A small roller, on which a walking toy's leg lever slides, needs an axle that also keeps it from coming off sideways. The roller is 3.1 mm long, bored 2.4 mm, with a flange of 5.8 mm at its outer end; it runs against the flat face of an ABS boss, which has a blind hole 3.7 mm deep for a 2.2 mm shank, narrowed to 2.12 by three ribs. The lever pushes across the roller with up to 1.5 N, 1.1 mm from the boss's face, at 72 strokes a minute; moving parts pass 6.5 mm from that face, a child fits the axle by hand, and with two in each toy 400,000 are needed a year.

The axle is a headed pin with a 2.2 mm shank. It is 7.0 mm long under the head: 3.7 mm go into the boss until the tip meets the floor, and 3.3 mm remain for the 3.1 mm roller. The stop matters, because a pin that could be pushed further would clamp the roller.

The load is small. 1.5 N at 1.1 mm is 1.7 N mm, which bends a 2.2 mm shank to about 1.6 MPa. Moulded ABS is ample, and a steel pin would only cost more. The boss's ribs crush round the shank and hold it.

The head is 4.3 mm across, wide enough to cover the roller's bore and smaller than its flange. At 1.1 mm thick it ends 4.4 mm from the boss, clear of what passes. The tip has a lead-in of about 0.3 mm, so that it finds the hole.

The model, in build123d:

```python
"""Guide pin. Z = 0 is the underside of its head, 3.3 mm out from the boss's face; the shank points to -Z."""

from build123d import *

LEAD = 0.3
GUIDE_PIN = 2.2
GUIDE_PIN_L = 7


def lathe(profile, at, z0, z1):
    foot = Plane((*at, z0), x_dir=(1, 0, 0), z_dir=(0, 0, z1 - z0))
    return foot * Solid.revolve(Face(Wire.make_polygon([(r, 0, z) for r, z in profile])), 360, Axis.Z)


def peg(at, d, z0, z1):
    """A pin with a lead-in at z1."""
    high, lead = abs(z1 - z0), min(LEAD, d / 8)
    return lathe([(0, 0), (d / 2, 0), (d / 2, high - LEAD), (d / 2 - lead, high), (0, high)], at, z0, z1)


with BuildPart() as pin:
    add([peg((0, 0), 4.3, 0, 1.1), peg((0, 0), GUIDE_PIN, 0, -GUIDE_PIN_L)])

result = pin.part
```
